Main body of a motor unit that bridges a ball valve and turns its lever. Datum: stem axis, x along the pipe, z up from the clamp tips.

- Cover: meets it at z 107 on a 148 × 71 mm oval centred at x -2.2. Its groove is 1.5 mm wide and holds a gasket. Four 2.9 mm screws from below at (±34.5, ±23), each with a 6.4 × 1 mm bonded seal under its head.
- Gearbox: four screws at (18.5, ±22.7) and (-12, ±27.2), ears at z 115. Its 18.1 mm pilot, on the stem axis, shuts in the shaft's O-ring.
- Motor: 24.4 mm across at (-57, 0.3), reaching down to z 76.
- Board: three 2.2 mm screws at (34.5, ±13.6) and (55.5, -13.6), z 112.5. Lead: through the rear wall at x 48, z 101.5.
- Shaft: 12 mm, with a 12 × 1.5 O-ring. Below it turns the fork that drives the lever; its 26.6 mm hub rises to z 92.
- Sound port: a 6 mm waterproof membrane, glued over the hole at (-24.3, -22.2), z 96.6.
- Clamps: dovetail slots at y -11 (left) and +11 (right), for rails 18.4 mm wide at z 48.9 and 16.2 at z 55.2. They lock on 1 mm teeth. A 2 mm wide lug on each runs in the rail's underside and stops the clamp's middle 49.3 mm from the stem.
- A 27 mm wide lever swings from -y to +x, and passes the right leg between z 60 and 66.
- Load: 81 N sideways at each clamp, at pipe height, z 16.
- Outdoors, IP66. 20,000 a year.

The shell has to carry torque to two rails, keep water out and leave the lever its swing. ASA stands sun and moulds well. The tool opens along z, and side slides form the dovetails, which are undercut in that direction.

Most walls are 2.7 mm. The left leg is a hollow column round the motor. The right leg is a blade, 14.5 mm behind the stem at its foot, so a 27 mm lever just passes, with a few tenths of a millimetre. There it is only 5.9 mm thick, and 81 N acting 39 mm lower gives about 27 MPa. It thickens to 9.2 mm at half height, where the moment is larger.

Gussets brace the gearbox bosses against the reaction torque. The rails are cored from below to avoid thick plastic. A tongue 1.04 mm wide and 1.2 mm high presses the gasket. The collar's bore is 27.4 mm at its roof, 0.4 mm clear of the hub all round.

CAD program (CadQuery, mm):

```python
"""Lower shell."""

import math
import cadquery as cq

draft = 0.6
seam_z, foot_z, wall = 107, 55.2, 2.7
plan_x, plan_a, plan_b, plan_full = -2.2, 74, 35.5, 0.2
belly_depth, belly_rise = 19, 0.06
tongue = (1.43, 2.47)
tongue_height = 1.2
left_leg = [(-67.7, -73.4, plan_x - plan_a), (-43.5, -41.1, -37), (20.5, 29.3, plan_b), (-1, -0.3, 0), (0.8, 0.42, plan_full)]
right_leg = [(42.4, 40.5, 38.5), (62.8, 64.8, 69.5), (14.5, 12.3, 5.2), (20.4, 21.5, 22.2)]
blade_slant = 0.06  # its front recedes toward the outer end, where the open lever lies
left_axis, right_axis = (-56, -2), (53, 17.5)
collar_z, collar_d, collar_bore, collar_roof, collar_blend, seal_z = 78.5, 30.7, 27.4, 92, 1.8, 96.1
shell_screws = [(x, y) for x in (-34.5, 34.5) for y in (-23, 23)]
recess_d, recess_z, keyhole_w, keyhole_y = 7.6, 102, 4.2, 28.5
vent, dimple, dimple_d, dimple_z, vent_top = (-24.3, -22.2), (18.5, -22.7), 2.8, 94.6, 96.6  # the first hole is a sound port
lead_x, lead_y, lead_z, lead_hole, lead_stretch = 48, 22, 101.5, 5, 3.6  # the hole is oblong and passes the lead's plug
rail_y, rail_x, rail_top, rail_foot, rail_z, keel_w, keel_z = 11, (43.7, 72), 16.2, 18.4, 48.9, 7.4, 46
left_sole = [(-rail_y, foot_z - 0.1), (30, foot_z + 0.35), (30, rail_z), (-rail_y, rail_z)]  # the left foot's draft
clamp_x, clamp_in = 63.3, 49.3  # a clamp's middle as drawn, and at its stop just outside the fork's sweep; it locks up to 30 further out (65 to 125 clear between the blocks), and slides off beyond to be exchanged
rack_pitch, rack_depth, rack_top = 1, 0.55, 52.3  # on each rail's flank nearer the pipe's axis
stop_x = 11
stop_w = 2
stop_top = 47.9
mount_ears, mount_z = [(18.5, -22.7), (18.5, 22.7), (-12, -27.2), (-12, 27.2)], 115
shaft_d = 12
board_z = 112.5
board_holes = [(34.5, -13.6), (34.5, 13.6), (55.5, -13.6)]


def post(at, z0, z1, d, lean=draft):
    """A round boss or hole, d across at z0, that narrows toward z1."""
    r1 = d / 2 - abs(z1 - z0) * math.tan(math.radians(lean))
    return cq.Solid.makeCone(d / 2, r1, abs(z1 - z0), cq.Vector(*at, z0), cq.Vector(0, 0, z1 - z0))


def tapered(plane, w, h, depth, r=0.0, lean=draft):
    """A rib or pocket, w by h on the plane, that narrows along the plane's normal."""
    less = depth * math.tan(math.radians(lean))
    base = cq.Sketch().rect(w, h)
    top = cq.Sketch().rect(w - 2 * less, h - 2 * less)
    if r:
        base = base.vertices().fillet(r)
        top = top.vertices().fillet(r - less)
    return cq.Workplane(plane).placeSketch(base, top.moved(cq.Location((0, 0, depth)))).loft(ruled=True).val()


def level(x, y, z):
    return cq.Plane((x, y, z), (1, 0, 0), (0, 0, 1))


def upright(x, y, z, way=1):
    return cq.Plane((x, y, z), (1, 0, 0), (0, way, 0))


def ring(points, cut=3):
    """A smooth closed curve, as two splines that meet cut points before and after the first."""
    count = len(points)
    at = lambda k: cq.Vector(*points[k % count])
    way = lambda k: ((at(k + 1) - at(k - 1)) * 8 - at(k + 2) + at(k - 2)) / 12
    edges = []
    for span in (range(-cut, cut + 1), range(cut, count - cut + 1)):
        steps = len(span) - 1
        edges.append(
            cq.Edge.makeSpline(
                [at(k) for k in span],
                tangents=[way(k) * steps for k in (span[0], span[-1])],
                parameters=[k / steps for k in range(steps + 1)],
                scale=False,
            )
        )
    return cq.Wire.assembleEdges(edges)


def plan_points(ends=0.0, sides=None, count=32):
    a, b = plan_a - ends, plan_b - (ends if sides is None else sides)
    angles = [math.pi * (1 + 2 * k / count) for k in range(count)]
    return [(plan_x + a * math.cos(t), b * math.sin(t) * (1 + plan_full * math.cos(t) ** 4)) for t in angles]


def oval(z, ends=0.0, sides=None):
    """The housing's outline at height z, drawn in at its ends and sides."""
    return ring([(x, y, z) for x, y in plan_points(ends, sides)])


def along_leg(rows, z):
    t = (z - foot_z) / (seam_z - foot_z)
    return [a * (1 - t) * (1 - 2 * t) + 4 * b * t * (1 - t) + c * t * (2 * t - 1) for a, b, c in rows]


def belly(x, y, z):
    u, d = (x - plan_x) / plan_a, max(seam_z - z, 0) / (belly_depth - belly_rise * x)
    return math.sqrt(u * u + (y / plan_b / (1 + plan_full * u ** 4)) ** 2 + (0.95 * d ** 2.6 + 0.05 * d) / (1 + u * u + u ** 4)) - 1


def column(x, y, z):
    end, _, half, middle, full = along_leg(left_leg, z)
    u = (x - plan_x) / (plan_x - end)
    return math.hypot(u, (y - middle) / half / (1 + full * u ** 4)) - 1


def gap(surface, x, y, z):
    """How far a point lies outside a surface, and the surface's normal."""
    f = surface(x, y, z)
    n = [surface(x + 0.01, y, z) - f, surface(x, y + 0.01, z) - f, f - surface(x, y, z - 0.01)]
    size = math.hypot(*n)
    return 0.01 * f / size, [v / size for v in n]


def blend(first, second, radius, way=1):
    """Two surfaces joined (way 1) or cut by each other (way -1), with a fillet."""
    (a, m), (b, n) = first, second
    reach = radius * (1 - sum(p * q for p, q in zip(m, n))) + 0.01
    h = min(max(0.5 + way * 0.5 * (b - a) / reach, 0), 1)
    normal = [h * p + (1 - h) * q for p, q in zip(m, n)]
    return h * a + (1 - h) * b - way * reach * h * (1 - h), [v / math.hypot(*normal) for v in normal]


def left_skin(x, y, z):
    leg = blend(gap(column, x, y, z), (x - along_leg(left_leg, z)[1], (1, 0, 0)), 6, -1)
    return blend(leg, gap(belly, x, y, z), 7)[0]


def right_skin(x, y, z):
    """The blade leg; its fillet runs out just under the belly's skin."""
    x0, x1, y0, y1 = along_leg(right_leg, z)
    ends, faces = max((x0 - x, (-1, 0, 0)), (x - x1, (1, 0, 0))), max((y0 + blade_slant * (x - right_axis[0]) - y, (0, -1, 0)), (y - y1, (0, 1, 0)))
    away, normal = gap(belly, x, y, z)
    sunk = 0.15 + (max(math.dist((x, y), right_axis) - 22, 0) / 4) ** 2
    leg = blend(blend(ends, faces, 2.6, -1), (away + sunk, normal), 10)
    side, normal = gap(belly, x, y, seam_z)
    return blend(leg, (side + 0.3 + 0.025 * (seam_z - z), normal), 3, -1)[0]


def flowing(skin, axis, ways, inset, count):
    """A loft from a leg's foot up to the seam, through sections that follow its skin."""
    floor, lines = foot_z + inset, []
    high = seam_z - floor
    for dx, dy in ways:
        dx, dy = dx / math.hypot(dx, dy), dy / math.hypot(dx, dy)

        def reach(height, low, top):
            for _ in range(17):
                r = (low + top) / 2
                low, top = (r, top) if skin(axis[0] + r * dx, axis[1] + r * dy, height(r)) < -inset else (low, r)
            return axis[0] + r * dx, axis[1] + r * dy, height(r)

        first, last = reach(lambda r: floor, 0, 30), reach(lambda r: seam_z, 0, 140)
        r0, r1 = math.dist(first[:2], axis), math.dist(last[:2], axis)
        line = [first]
        for v in (k / count for k in range(1, count)):
            t = max(v - 0.5, 0) * 2
            w = r0 + high * v + (r1 - r0) * (0.1 * v + 0.9 * t * t * (3 - 2 * t))
            line.append(reach(lambda r: floor + w - r, max(w - high, 0), w))
        lines.append([*line, last])
    return cq.Workplane(obj=cq.Solid.makeLoft([ring(list(row)) for row in zip(*lines)]))


def hull(inset=0.0):
    """Belly and legs, or with an inset the room inside them."""
    def blade_room(x, y, z):
        """Its walls thin toward the foot, and it ends bluntly short of the blade's edge."""
        low = (seam_z - z) / (seam_z - foot_z)
        return max(right_skin(x, y, z) - inset * 0.2 * low ** 2, x - along_leg(right_leg, z)[1] + inset * 2.3 * low)

    left = flowing(left_skin, left_axis, [(x - left_axis[0], y - left_axis[1]) for x, y in plan_points(count=56)], inset, 40)
    right = flowing(blade_room if inset else right_skin, right_axis, [(2 * math.sin(k * math.pi / 20), -math.cos(k * math.pi / 20)) for k in range(20, 60)], inset, 24)
    return left.union(right)


def flank(z):
    """Half the rail's width at height z."""
    return rail_foot / 2 + (rail_top - rail_foot) / 2 * (z - rail_z) / (foot_z - rail_z)


def rack(x0, x1, y, z0, z1, back):
    """Teeth along a rail's flank, from x0 to x1. Their points stand y off the flank, and the bar behind them reaches to back."""
    steps = round(2 * (x1 - x0) / rack_pitch)
    points = [(x0 + k * rack_pitch / 2, flank(z0) + y + (rack_depth + 0.05) * (1 - k % 2)) for k in range(steps + 1)]
    profile = cq.Wire.makePolygon([cq.Vector(px, py, z0) for px, py in [*points, (x1, back), (x0, back)]], close=True)
    return cq.Workplane(obj=cq.Solid.extrudeLinear(profile, [], cq.Vector(0, flank(z1) - flank(z0), z1 - z0)))


def rail(ridge):
    """The right leg's dovetail rail; the left one is the same, turned half round. Its top falls away from y = ridge, and its ends from its middle."""
    middle, length, slope = sum(rail_x) / 2, rail_x[1] - rail_x[0], math.tan(math.radians(draft))
    half = [(rail_foot / 2, rail_z), (keel_w / 2, rail_z), (keel_w / 2 - 0.05, keel_z)]
    top = [(y, foot_z + 0.25 - abs(y - ridge) * slope) for y in (rail_y - rail_top / 2, ridge, rail_y + rail_top / 2)]
    ends = [(length / 2 - 0.6, -9.3), (length / 2 - 0.1, -7.5), (length / 2, 0), (length / 2 - 0.1, 7.5), (length / 2 - 0.6, 9.3)]
    bar = (
        cq.Workplane("YZ")
        .workplane(offset=rail_x[0] - 1)
        .polyline([(rail_y + s * y, z) for s in (1, -1) for y, z in half[::s]] + top)
        .close()
        .extrude(length + 2)
    )
    bar = bar.intersect(
        cq.Workplane("XY")
        .polyline([(middle + s * x, rail_y + s * y) for s in (1, -1) for x, y in ends])
        .close()
        .extrude(seam_z)
    )
    for x0, x1 in ((rail_x[0] + 1.3, clamp_in + stop_x - 2.6), (clamp_in + stop_x, rail_x[1] - 1.3)):  # cored from below; the rib between stops the block
        bar = bar.cut(tapered(level((x0 + x1) / 2, rail_y, keel_z), x1 - x0, 3.6, 7, lean=1))
    bar = bar.cut(tapered(level(rail_x[1], rail_y, keel_z), 6, stop_w + 0.8, stop_top + 0.4 - keel_z))  # the lug's way in
    for x in (middle - length / 4, middle + length / 4):
        for y in (-5.1, 5.1):
            bar = bar.cut(tapered(level(x, rail_y + y, rail_z), length / 2 - 2.6, 1.6, 3.6, lean=1))
    x0, x1 = ((round((clamp_x - x) / rack_pitch) + s / 2) * rack_pitch for x, s in zip(rail_x[::-1], (-1, 1)))
    teeth = rack(x0, x1, -rack_depth, rail_z - 0.5, rack_top, rail_foot)
    return bar.cut(teeth.rotate((0, 0, 0), (0, 0, 1), 180).translate((clamp_x, rail_y, 0)))


def make_shell():
    keyhole = lambda y, less: math.copysign(keyhole_y - less, y)
    # collar tube, screw posts and bosses
    inside = cq.Workplane("XY").newObject([
        post((0, 0), 80, seal_z, collar_bore + 4.8),
        post((0, 0), seal_z, seal_z + 1.5, 21.6),
        post(vent, 85, vent_top, 6.8),
        *[post(at, 80, recess_z + 2, recess_d + 3.8) for at in shell_screws],
        *[tapered(level(x, keyhole(y, 2), 80), keyhole_w + 3.6, 9, recess_z + 2 - 80) for x, y in shell_screws],
        *[post(at, recess_z + 2, seam_z, 6.2) for at in shell_screws],
        *[post(at, 85, mount_z, 6.4) for at in mount_ears],
        *[tapered(level(x, y + math.copysign(7, y), 85), 1.7, 12, seam_z - 86) for x, y in mount_ears],
        *[tapered(cq.Plane((x, y, 85), (-y, x, 0), (0, 0, 1)), 12.6, 2.1, mount_z - 86) for x, y in mount_ears],  # gussets against the reaction torque
        *[post(at, 85, board_z, 5.2) for at in board_holes],
        tapered(level(lead_x, lead_y + 3, 90), 15 + lead_stretch, 10.6, seam_z - 90),
    ]).combine()
    around = cq.Workplane("XY").box(180, 100, seam_z - 70, centered=False).translate((-90, -50, 70))
    inside = inside.cut(around.cut(hull(wall / 2)))

    # the fork's room, the shaft's way, the seat of its O-ring and the gearbox's pilot
    bore = (
        cq.Workplane("XZ")
        .polyline([(0, collar_z), (collar_bore / 2 + 0.45, collar_z), (collar_bore / 2 + 0.15, collar_z + 0.4), (collar_bore / 2, collar_roof), (shaft_d / 2 + 0.2, collar_roof), (shaft_d / 2 + 0.2, seal_z - 1.8),
                   (7.2, seal_z - 1.8), (7.2, seal_z - 0.45), (7.5, seal_z), (9.1, seal_z), (9.1, seal_z + 1.1), (9.5, seal_z + 1.5), (0, seal_z + 1.5)])
        .close()
        .revolve(360, (0, 0), (0, 1))
    )
    lead_way = cq.Workplane(upright(lead_x, lead_y - 4, lead_z)).slot2D(lead_stretch + lead_hole, lead_hole).extrude(8)
    hollows = cq.Workplane("XY").newObject([
        bore.val(),
        *[post(at, 84, recess_z, recess_d + 0.2) for at in shell_screws],
        *[tapered(level(x, keyhole(y, 3), 84), keyhole_w + 0.2, 6.2, recess_z - 84, 1) for x, y in shell_screws],
        *[post(at, recess_z, seam_z, 3.2) for at in shell_screws],
        *[post(at, 85, z, dimple_d + 0.15) for at, z in ((vent, vent_top), (dimple, dimple_z))],
        *[post(at, mount_z, 98, 2.5, 0.5) for at in mount_ears],
        *[post(at, board_z, 100, 1.85, 0.5) for at in board_holes],
        tapered(upright(lead_x, lead_y + 10, lead_z - 3.9, -1), 9.2 + lead_stretch, 16.2, 10, 2, 1),  # seat of the lead's grommet
        lead_way.val(),
    ]).combine()

    x0, x1, y0, y1 = along_leg(right_leg, foot_z)
    # at the blade's foot
    splay_foot = cq.Sketch().rect(x1 - x0 + 1.7, y1 - y0 + 1.1).vertices().fillet(3.2)
    splay_top = cq.Sketch().rect(x1 - x0 - 2, y1 - y0 - 2).vertices().fillet(1.8)
    splay = (
        cq.Workplane("XY")
        .placeSketch(
            splay_foot.moved(cq.Location(((x0 + x1 + 2.3) / 2, (y0 + y1 - 3.9) / 2, foot_z + 0.05))),
            splay_top.moved(cq.Location(((x0 + x1 - 1) / 2, (y0 + y1 - 0.6) / 2, foot_z + 2.7))),
        )
        .loft()
    )

    reach = collar_d * 0.6
    collar_edge = cq.selectors.BoxSelector((-reach, -reach, collar_z + 5), (reach, reach, collar_roof), boundingbox=True)
    rim = cq.Solid.extrudeLinear(oval(seam_z, tongue[0]), [oval(seam_z, tongue[1])], cq.Vector(0, 0, tongue_height))
    return (
        hull()
        .union(post((0, 0), collar_z, 91, collar_d, -10.5))
        .edges(collar_edge)
        .fillet(collar_blend)
        .cut(cq.Workplane("YZ").polyline(left_sole).close().extrude(-80))
        .union(rail(right_axis[1]))
        .union(rail(rail_y - rail_top / 2 + 0.5).rotate((0, 0, 0), (0, 0, 1), 180))
        .union(splay)
        .cut(hull(wall))
        .union(inside)
        .union(rim)
        .cut(hollows)
    )


result = make_shell()
```
